- An underwater vehicle is armed by a key on its back: fitted, it closes a reed switch inside the sealed hull; removed, every drive is dead.
- Datum: the top of a 3 mm deck plate with an 8.4 mm hole. Directly under the plate lies an M8 threaded insert, 8 mm long.
- The hull's skin is 12 mm below the datum. The switch's body begins 6 mm below that skin, behind an aluminium wall.
- The switch is matched to a bar magnet of 4 mm diameter and 8 mm length, which the key carries upright.
- Worked by wet or gloved fingers, without tools; sea water to 50 m.
- 10 a year.

The magnet must get as close to the switch as the hull allows, and the key must never seize in its thread. PVC doesn't corrode or disturb the magnet, and adhesive holds on it. Ten a year are turned from rod, and two flats are milled on the head.

The M8 stem reaches 11.5 mm below the plate's top and stops 0.5 mm above the hull. A 4.1 mm bore, 8.8 mm deep, opens at its tip. The magnet goes to the bottom, and 0.8 mm of potting seals it from the sea. That puts it about 7 mm from the switch's body.

Under the shoulder the thread runs out into a neck of 6.2 mm diameter and 2.5 mm length. The bore ends 0.2 mm before this neck, so the thinnest place stays solid. The 10 mm shoulder seats on the plate. Above it a 14 mm rim gives the fingers something to pull. They turn the key by two flats, 8 mm apart. A round rim would leave them only friction: if water halves that from 0.4 to 0.2, a pinch of 20 N gives 56 N mm instead of 112. Wet or gloved fingers could then slip on a key that was tightened dry, and the vehicle would stay armed. On the flats the same pinch, 3 mm off the axis on either side, gives 152 N mm wet and 184 N mm dry, and a screw takes less to undo than to tighten. The flats cut into the 10 mm shoulder too, so fingers have 9.5 mm of height to press on, not only the rim's 3 mm. The last 2 mm above the plate stay round, for a full seat.

The model, in build123d:

```python
"""Switch key. Its magnet closes the reed switch inside the hull; x points into the deck."""

from build123d import *

KEY_THREAD = 8
KEY_STEM = 11.5
MAGNET_BORE = 4.1
MAGNET_DEPTH = 8.8
HEAD_FLATS = 8  # across the flats that the fingers turn the key by
FLATS_L = 9.5  # from the head's top; the shoulder's seat stays round


def outline(*points, plane=Plane.XY):
    """A closed sketch through points; a third number makes the edge up to that point an arc of that radius (clockwise if positive)."""
    with BuildSketch(plane) as sketch:
        with BuildLine():
            for a, b in zip(points, points[1:] + points[:1]):
                RadiusArc(a[:2], b[:2], b[2]) if len(b) > 2 else Line(a[:2], b[:2])
        make_face()
    return sketch.sketch


def groove(x, width, r):
    """The corners of a groove in an outer face, between two points at the land's radius; r: (land, root)."""
    return (x, r[0]), (x, r[1]), (x + width, r[1]), (x + width, r[0])


with BuildPart() as key:
    head = (-11.5, 0), (-11.5, 6.5), (-11, 7), (-8.5, 7), (-8.5, 5), (0, 5)
    stem = *groove(0, 2.5, (KEY_THREAD / 2, 3.1))[1:], (KEY_STEM - 0.8, KEY_THREAD / 2), (KEY_STEM, 3.2), (KEY_STEM, MAGNET_BORE / 2), (KEY_STEM - MAGNET_DEPTH, MAGNET_BORE / 2), (KEY_STEM - MAGNET_DEPTH, 0)
    revolve(outline(*head, *stem), Axis.X)
    with Locations(*((-11.5, side * (HEAD_FLATS / 2 + 2), 0) for side in (-1, 1))):
        Box(FLATS_L, 4, 20, align=(Align.MIN, Align.CENTER, Align.CENTER), mode=Mode.SUBTRACT)

result = key.part
```
